- The upright of a desk-mounted monitor arm, on which the arm turns and is set for height.
- Datum: its lower end, which stands on the floor of a socket of 35 mm bore and 40 mm depth.
- A threaded plug, made to suit, is fixed inside the lower end for a bolt from below. A cap closes the top.
- A clamping collar with a 35 mm bore slides on it, from the socket's rim upward through 240 mm. On the collar stand a 3 mm ring and the arm's bushes, 35.06 mm in bore and 46 mm tall together. The collar is 27 mm high. The bushes must stay fully on the pole.
- Load: up to 65 N m of bending in any direction, and 150 N down.
- Visible, handled, indoors.
- Quantity: 50,000 a year.

The length follows from the stack: 40 + 240 + 27 + 3 + 46 = 356 mm, so the pole is 360 mm long.

Mild steel tube with a 31 mm bore leaves a wall of 2 mm. Bending is 65 N m / 1,590 mm³ = 41 MPa, far below the yield of 235. Stiffness matters more, since the arm magnifies any lean: with the collar at the top the pole leans about 0.2°, or 2 mm at a screen 600 mm out.

The outside is both a bearing and a visible face. The tube is sawn from precision stock, ground centreless to 34.93 mm and chrome plated. The plating brings it to about 34.96 mm, which leaves 0.1 mm of play in the bushes and still lets it enter the socket. Plating comes after the plug is welded in, so the weld is covered too.

The part in CadQuery (millimetres):

```python
"""Pole."""

import cadquery as cq

POLE_D, POLE_L = 35, 360
POLE_PLAY, POLE_BORE = 0.07, 31  # f7 once it is plated

bore = POLE_BORE
d = POLE_D - POLE_PLAY
h = POLE_L

result = cq.Workplane("XY").circle(d / 2).circle(bore / 2).extrude(h)
```
